- Cross frame of a drone's fuselage at the mouth of its battery bay, joining skins, deck, tray and bay sides. An arch for the hatch's seal is glued to its front face, 4 to 12 under the skin's outside.
- Datum: y from the middle, z from the ground. The front face is at x = 781.5, the bay's side plates begin at x = 787.6.
- Skin outside: 248 wide, z 182 to 466, 1.6 thick. Above z = 326 the fixed skin begins at x = 785; ahead of it lies the hatch, which lifts off and ends at x = 783.5.
- Two packs, each 76 × 135, slide through on a 4 mm tray whose underside is at z = 236. The bay is 160 wide, its roof's underside at z = 379.
- Side plates: 4 thick, middles at y = ±82.1, tabs 20 high at z = 270 and 350. Deck: 6 thick, tabs 20 wide at y = ±100, middle at z = 326.
- A gate in front is held by one M3 screw at y = 0, z = 391, which pulls forward with about 100 N at 3 g.
- Wires pass each side at y = 92 to 106, z = 338 to 370.
- 60 a year.

Nearly everything that meets here is thin sheet and glued, so the frame is one laser-cut sheet of 6 mm birch plywood. Its rim follows the inside of the skin with 0.1 mm for epoxy. Above z = 326 only the rear 2.5 mm of the rim is glued; the front runs under the hatch and is kept free of epoxy.

The bay's opening is 160 × 143 mm. Its lower edge lies at the tray's underside, so the tray beds on the frame and the packs slide through without a step. The side plates' slots open into this mouth, because the plates stand right at its edge. The deck's slots are closed.

The gate's screw needs a metal thread, so a 4.5 mm hole takes a tee nut from behind, where the pull seats it against the wood.

A window of 22 × 40 mm on each side passes the wires and leaves about 6 mm of wood to the nearest slots. Larger windows above and below the bay save weight where no part is joined.

The model, in CadQuery:

```python
"""Main frame, drawn lying flat: x and y here are the brief's y and z, and z runs aft from the front face."""

import math
import cadquery as cq

PORT, STARBOARD = -1, 1
SIDES = (PORT, STARBOARD)
BOND = 0.1
PLY = 4
THICK_PLY = 6
TAB = 20
TEE_NUT = (3, 4.5, 5, 12, 1)  # thread, barrel and its length, flange and its thickness
POD_WALL = 1.6
POD_ROWS = [  # x, bottom, top, half width, fullness of the section
    (0, 274, 274, 0, 2.0), (20, 251, 299, 23, 2.0), (70, 238, 329, 44, 2.1), (130, 227, 357, 63, 2.2),
    (200, 218, 382, 80, 2.3), (325, 204, 417, 103, 2.4), (450, 192, 442, 116, 2.5), (600, 184, 459, 122, 2.5),
    (780, 182, 466, 124, 2.5), (1050, 182, 467, 124, 2.5), (1200, 182, 456, 120, 2.5), (1350, 183, 429, 106, 2.4),
    (1430, 197, 411, 93, 2.3), (1500, 219, 393, 79, 2.2), (1580, 245, 372, 61, 2.1), (1700, 265, 343, 39, 2.0)]
POD_DRAFT = 1.5
SEAM_Z = 326
HATCH_REAR = 785
MAIN_FRAME_X = HATCH_REAR - 3.5  # it lies across the hatch's seam
BAY_HALF, TRAY_Z, BAY_TOP_Z = 80, 236, 379  # battery bay
SIDE_TAB_Z = (270, 350)
DECK_TAB_Y = 100
GATE_SCREW_Z = 391


def tan(degrees):
    return math.tan(math.radians(degrees))


def between(a, b, share):
    return a + (b - a) * share


def pod_lines(inset):
    """Bottom, top, side and fullness as close tables over x, moved inward by inset. They are fair in the root of x, which rounds the nose."""
    roots = [math.sqrt(row[0]) for row in POD_ROWS]
    tables = []
    for column, inward in ((1, 1), (2, -1), (3, -1), (4, 0)):
        values = [row[column] for row in POD_ROWS]
        rates = [(b - a) / (t - s) for a, b, s, t in zip(values, values[1:], roots, roots[1:])]
        slopes = [rates[0], *(2 * p * q / (p + q) if p * q > 0 else 0 for p, q in zip(rates, rates[1:])), rates[-1]]
        fine = []
        for k, (start, end) in enumerate(zip(roots, roots[1:])):
            for i in range(60):
                t, h = i / 60, end - start
                value = (1 + 2 * t) * (1 - t) ** 2 * values[k] + t * (1 - t) ** 2 * h * slopes[k] + t * t * (3 - 2 * t) * values[k + 1] + t * t * (t - 1) * h * slopes[k + 1]
                fine.append(cq.Vector((start + t * h) ** 2, value))
        ways = [(b - a).normalized() for a, b in zip(fine[:1] + fine, fine[1:] + fine[-1:])]
        moved = [p + cq.Vector(-way.y, way.x) * (inward * inset) for p, way in zip(fine, ways)]
        tables.append(([p.x for p in moved], [p.y for p in moved]))
    return tables


def pod_row(x, inset=0):
    row = []
    for xs, values in pod_lines(inset):
        k = sum(value <= x for value in xs)
        row.append(between(values[k - 1], values[k], (x - xs[k - 1]) / (xs[k] - xs[k - 1])))
    return row


def pod_curve(row):
    """The starboard half of a section, from the belly's seam round to the crown's."""
    bottom, top, half, fullness = row
    middle, high, lean = (top + bottom) / 2, (top - bottom) / 2, tan(POD_DRAFT) * half
    turns = [k * math.pi / 400 for k in range(401)]
    out = [math.sin(t) ** (2 / fullness) if 0 < k < 400 else 0 for k, t in enumerate(turns)]
    fine = [
        cq.Vector(half * r, middle - (high - lean * r) * math.copysign(abs(math.cos(t)) ** (2 / fullness), math.cos(t)))
        for t, r in zip(turns, out)
    ]
    run = [0]
    for a, b in zip(fine, fine[1:]):
        run.append(run[-1] + (b - a).Length)
    points = [fine[0]]
    for k in range(1, 12):
        s = run[-1] * k / 12
        i = sum(length <= s for length in run) - 1
        points.append(between(fine[i], fine[i + 1], (s - run[i]) / (run[i + 1] - run[i])))
    points.append(fine[-1])
    ways = [cq.Vector(way, tan(POD_DRAFT)).normalized() * (run[-1] / 12) for way in (1, -1)]
    return cq.Edge.makeSpline(points, tangents=ways, parameters=list(range(13)), scale=False)


def frame_curve(x, thickness, depth):
    """Half the pod's section at a depth under its skin, where it is smallest over a frame's thickness."""
    rows = [pod_row(at, depth) for at in (x, x + thickness)]
    return pod_curve((max(r[0] for r in rows), *(min(r[i] for r in rows) for i in (1, 2, 3))))


# The pod's inner section, in y and z
curve = frame_curve(MAIN_FRAME_X, THICK_PLY, POD_WALL + BOND)
spots = [curve.positionAt(k / 24) for k in range(25)]
half = [(p.x * (k > 0), p.y) for k, p in enumerate(spots)]
other_half = [(-y, z) for y, z in half[::-1]]

result = (
    cq.Workplane("XY")
    .spline(half, parameters=list(range(25)))
    .spline(other_half, parameters=list(range(25)))
    .close()
    .extrude(THICK_PLY)
)

# battery bay
result = (
    result.pushPoints([(0, (TRAY_Z + BAY_TOP_Z) / 2)])
    .rect(2 * BAY_HALF + 2 * BOND, BAY_TOP_Z - TRAY_Z + 2 * BOND)
    .cutThruAll()
)

# slots for the side and deck tabs
result = (
    result.pushPoints([(side * (BAY_HALF + PLY / 2 + BOND), z) for side in SIDES for z in SIDE_TAB_Z])
    .rect(PLY + 3 * BOND, TAB + 2 * BOND)
    .cutThruAll()
    .pushPoints([(side * DECK_TAB_Y, SEAM_Z) for side in SIDES])
    .rect(TAB + 2 * BOND, THICK_PLY + 2 * BOND)
    .cutThruAll()
)

# gate screw's tee nut
result = result.pushPoints([(0, GATE_SCREW_Z)]).circle(TEE_NUT[1] / 2).cutThruAll()

# windows: x, y, width, height, corner
windows = [(0, 422, 110, 44, 18), (0, 210, 100, 26, 11), *[(side * 101, 355, 22, 40, 6) for side in SIDES]]
for x, y, width, height, corner in windows:
    window = cq.Workplane("XY").center(x, y).rect(width, height).extrude(THICK_PLY).edges("|Z").fillet(corner)
    result = result.cut(window)
```
